Behind the flat window of an underwater camera, one part must carry the glass, support its seal from inside and screen the lens from stray light in the housing. Let z = 0 be the window's rear face, with z running inward. The window is 44 mm across and takes 1.0 MPa of water pressure. It lies in a 44.4 mm bore whose ledge is at z = 1.6; the ledge has a 32 mm opening that widens to 52 mm from z = 5.6. An O-ring of 40 mm bore and 2 mm cord seals between glass and ledge, and the water pushes it inward. The lens barrel is 14.5 mm across, on the same axis, and its tip reaches z = 4.5. The part stays dry. We build 3,000 cameras a year.

The glass brings 1.0 x π/4 x 44² = 1,520 N. A flat flange, 1.6 mm thick, fills the gap between glass and ledge. It bears on the ledge from 32 to 39.4 mm, so the stress is 1,520/415 = 3.7 MPa, little for ABS. A plastic seat also keeps the glass off the metal ledge.

The flange's 39.4 mm rim is the inner wall of the O-ring's room. It leaves 2.5 mm for the 2 mm cord and stops the ring from being pushed inward.

From the flange a short collar of 31.8 mm centres the part in the 32 mm opening. It then closes as a cone to a 17 mm hole round the lens barrel, with 1.25 mm of clearance, so light from the housing meets a wall instead of the glass. Walls of about 1.5 mm and a shape that opens toward the window let it be moulded between two plain halves, in black.

CAD program (CadQuery, mm):

```python
"""Lens hood. Seats the window, and backs its O-ring against the water."""

import cadquery as cq

WINDOW_D = 44
GLAND = 1.6
HOOD_SEAT = 32
HOOD_BORE = 17


def half(*corners):
    """A half section in the XZ plane from corners (diameter, z)."""
    return cq.Workplane("XZ").polyline([(d / 2, z) for d, z in corners]).close()


rim = WINDOW_D + 0.4 - 2 * 2.5
result = half(
    (HOOD_SEAT - 3, 0),
    (rim, 0),
    (rim, GLAND),
    (HOOD_SEAT - 0.2, GLAND),
    (HOOD_SEAT - 0.3, 4.5),
    (HOOD_BORE + 1.8, 7.5),
    (HOOD_BORE, 7.5),
    (HOOD_BORE, 6.2),
    (HOOD_SEAT - 3.1, 3.2),
).revolve(360, (0, 0, 0), (0, 1, 0))
```
